A 250 kg cart is pushed by a horizontal handle of 25 × 2 mm steel tube, and one of these pieces carries each end of it. The tube butts square against the piece's flat side. The cart's end rail has a vertical face, 40 mm high with 5 mm rounded edges; it lies 64 mm inward from the handle's axis, and its mid-height is 35 mm below that axis. One piece must bear 500 N up, down or along the push. The handle is welded up and then powder coated in an oven, so its tube must not be sealed. Yearly need: 400.

A flat plate reaches from rail to handle without a bend, so the piece is laser-cut from 12 mm S235 and welded at both ends. Being flat, it serves left and right alike.

Its foot is 28 mm high, which fits the 30 mm of flat on the rail. A force of 500 N up or down at 64 mm gives 32 N m there, and 32,000 / (12 × 28² / 6) = 20 MPa.

The head is rounded to a radius of 18 mm about the handle's axis. That leaves 5.5 mm round the tube for a fillet weld and no corner for the hand. A 12 mm hole on the axis lies inside the tube's 21 mm bore and vents it during welding and in the oven.

The model, in build123d:

```python
"""Handle ear."""

from functools import cache
from build123d import *

CART_L = 1100
TABLE_Z = 1020
POST_T = 4
INNER_L = CART_L - 2 * POST_T
TABLE_T = 10
RAIL = 40
RAIL_Z = TABLE_Z - TABLE_T - RAIL / 2
HANDLE_X = 610
HANDLE_Z = 1025
HANDLE_EAR_T, HANDLE_EAR_R = 12, 18


@cache
def make_handle_ear():
    """Its origin lies on the handle's axis, in one flat side; the tube butts there on one ear, and on the other side on its twin. y points up, and the rail lies toward -x."""
    x, z = INNER_L / 2 - HANDLE_X, RAIL_Z - HANDLE_Z
    with BuildPart() as ear:
        with BuildSketch():
            with BuildLine():
                tip = CenterArc((0, 0), HANDLE_EAR_R, -60, 185)
                Polyline(tip @ 1, (x + 12, z + 14), (x, z + 14), (x, z - 14), (x + 20, z - 14), tip @ 0)
            make_face()
            Circle(6, mode=Mode.SUBTRACT)  # vents the tube
        extrude(amount=HANDLE_EAR_T)
    return ear.part


result = make_handle_ear()
```
